A hydraulic cylinder that shifts a fork carriage sideways has a spherical bearing at each end, with a 25 mm bore and 20 mm wide, held between two lugs; this pin joins them. The lugs are 15 mm thick with reamed 25 mm bores, and their outer faces are 52 mm apart, with the bearing midway. At the relief pressure the cylinder pushes with 26.4 kN; small swivelling movements must take place in the bearing's sphere, not on the pin, which goes in from above and must not work its way out. The yearly need is 120.

If only the sphere is to move, the pin has to sit tight in both lugs and in the ball. Its shank is therefore 25.02 mm, a light press fit in the 25 mm bores.

Bending governs the strength. Half the force, 13.2 kN, acts at 13.5 mm between the middle of a lug and the middle of the ball's half: 178 N m, or 116 MPa in a 25 mm round. Shear is 27 MPa. Tempered 42CrMo4 bar carries both easily, and the pin is turned from it in one piece.

A head of 32 × 5 mm stops it on the upper lug. Below the lower lug, 52.3 mm under the head, a 1.3 mm groove takes a standard 25 mm circlip. The tip has a 1 mm chamfer to start it in the bores.

The part in build123d (millimetres):

```python
"""Shift pin."""

from build123d import *

TIGHT = 0.02  # the shank's excess over its 25 mm bores, for a light press fit
LEAD = 1  # lead-in chamfer
PIN_D = 25
SHORT_GRIP = 52
PIN_HEAD = 32
PIN_HEAD_T = 5


def shape(*corners):
    """A face through corners; a third number rounds that corner."""
    with BuildSketch() as face:
        Polygon(*[c[:2] for c in corners], align=None)
        for x, y, radius in (c for c in corners if len(c) == 3 and c[2]):
            fillet(face.vertices().sort_by_distance((x, y, 0))[0], radius)
    return face.sketch


def turned(*profile, on=Plane.XZ, mode=Mode.ADD):
    """Revolves an outline of (diameter, length) corners; a third number chamfers that corner."""
    pts = [Vector(c[0] / 2, c[1]) for c in profile]
    outline = []
    for k, (p, c) in enumerate(zip(pts, profile)):
        outline += [p + (q - p).normalized() * c[2] for q in (pts[k - 1], pts[(k + 1) % len(pts)])] if len(c) == 3 else [p]
    revolve(on * shape(*[(p.X, p.Y) for p in outline]), Axis(on.origin, on.y_dir), mode=mode)


grip = SHORT_GRIP
d = PIN_D + TIGHT

g = -grip - 0.3
with BuildPart() as part:
    turned((0, PIN_HEAD_T), (PIN_HEAD, PIN_HEAD_T, LEAD), (PIN_HEAD, 0), (d, 0), (d, g), (23.9, g), (23.9, g - 1.3), (d, g - 1.3), (d, g - 5, LEAD), (0, g - 5))

result = part.part
```
